Between the nose and the dry bay of a torpedo-shaped vehicle, the upper half of the hull needs a skin through which the crew can see cables and trapped air. Positions count from the nose tip along the hull axis. The 4 mm acrylic nose cover, outside radius 130 mm, ends at 208 mm and is to become one piece with this skin; the bay's lid begins at 390.8 mm. The skin stands on a flat rim at axis height and stays flush outside. Lid clamps under it reach radius 117 from 364 mm onward. A thruster's intake ring, 80 mm across, passes upright through the top at 278 mm. The space floods, so only hands load it. Two are needed a year.

To see through it and to cement it to the nose cover, the skin is acrylic too, and 4 mm thick so that the faces of the joint match. That puts its inside at radius 126, 9 mm clear of the clamps.

The shape is a plain half-cylinder, so a flat sheet bent hot over a half-round form is enough; no mould is needed for two a year. It must be bent hot. Cold, the outer fibres would stay stretched by 4 / (2 x 128) = 1.6 %, near 50 MPa, and acrylic crazes under such a lasting stress.

The skin runs from 208.2 to 389.8 mm. The first gap of 0.2 mm takes the cement, and 1 mm remains to the lid, since the cover lifts off separately. The intake hole is cut after bending, upright and 80.3 mm wide, which leaves 0.15 mm round the ring for adhesive.

The model, in FreeCAD:

```python
"""Fore cover."""

import FreeCAD as App
import Part
from FreeCAD import Vector

R = 130
NOSE_X = 208  # the elliptic nose ends here
SKIN = 4
SEAM = 0.2
BAY_X = 390  # outer face of the dry bay's fore bulkhead
FORE_TUNNEL_X = 278
COLLAR_D = 80


def keel_sector(x0, x1, r0, r1, a0, a1):
    """Part of a tube about the hull's axis; angles count from the keel toward starboard."""
    profile = Part.Face(Part.makePolygon([
        Vector(x0, 0, -r1),
        Vector(x1, 0, -r1),
        Vector(x1, 0, -r0),
        Vector(x0, 0, -r0),
        Vector(x0, 0, -r1),
    ]))
    profile.rotate(Vector(0, 0, 0), Vector(1, 0, 0), a0)
    return profile.revolve(Vector(0, 0, 0), Vector(1, 0, 0), a1 - a0)


COLLAR_HOLE = COLLAR_D + 0.3

cover = keel_sector(NOSE_X + SEAM, BAY_X - SEAM, R - SKIN, R, 90, 270)
hole = Part.makeCylinder(COLLAR_HOLE / 2, 2 * R, Vector(FORE_TUNNEL_X, 0, 0))

result = cover.cut(hole)
Part.show(result)
```
